Design the ring that holds a quartz window in the side of an aluminium vacuum chamber. A light beam passes through the window to find wafers.

- The hole is threaded M20 × 1 for 8 mm from the chamber's outer face.
- The pane lies in it under a plastic cushion, whose outer face is 5.5 mm below the chamber's face.
- Tightening must press the pane down 0.5 mm on its O-ring, until it meets its ledge.
- 10 mm in the middle stays clear for the beam.
- Nothing may stand out of the chamber's face, and a tool can reach the part only from straight ahead.
- Vacuum draws the pane inward. An overpressure of 100 mbar pushes it out over 17 mm: 0.01 × 227 mm² = 2.3 N.
- It must come out again for a new pane or O-ring.
- Room air, up to 70 °C; 200 a year.

Gas hardly loads this ring; its work is to press the pane evenly on the O-ring and to unscrew again later. I turn it from 304, which stays clean in room air and doesn't pair aluminium with aluminium in the thread.

It is 5 mm long, so on a cushion 5.5 mm deep it ends 0.5 mm below the chamber's face. Chamfers of 0.7 mm, a little deeper than the thread, help it start straight and leave 3.6 full turns. That is ample for 2.3 N and the O-ring's squeeze.

The bore is the 10 mm that the beam needs. A hexagon would stand out of the hole, so two holes for a pin spanner turn the ring: 2 mm across, 3 mm deep, on a 14.5 mm circle. They lie near the middle of the wall, with 1.25 mm of metal toward the bore, and 2 mm under them keeps the face on the cushion whole.

The part in build123d (millimetres):

```python
"""Window retainer. It stands on the cushion at z = 0, 5.5 mm below the chamber's face; +z points out of the chamber."""

from functools import cache
from build123d import *

ON = (Align.CENTER, Align.CENTER, Align.MIN)
WINDOW_THREAD = 20
WINDOW_BORE = 10
RETAINER_L = 5
SPANNER_PIN = 2
SPANNER_DEEP = 3
SPANNER_CIRCLE = 14.5


def circle(home, d, count, start=0):
    return [home * Rot(0, 0, start + 360 * k / count) * Pos(d / 2, 0) for k in range(count)]


def rod(d, z0, z1, *places, mode=Mode.ADD):
    with Locations(*[place * Pos(0, 0, z0) for place in places or [Pos()]]):
        Cylinder(d / 2, z1 - z0, align=ON, mode=mode)


def hole(d, z0, z1, *places):
    rod(d, z0, z1, *places, mode=Mode.SUBTRACT)


SPANNER_HOLES = circle(Pos(0, 0, RETAINER_L), SPANNER_CIRCLE, 2)


@cache
def make_window_retainer():
    with BuildPart() as ring:
        rod(WINDOW_THREAD, 0, RETAINER_L)
        chamfer(ring.edges().filter_by(GeomType.CIRCLE), 0.7)
        hole(WINDOW_BORE, 0, RETAINER_L)
        hole(SPANNER_PIN, -SPANNER_DEEP, 0, *SPANNER_HOLES)
    return ring.part


result = make_window_retainer()
```
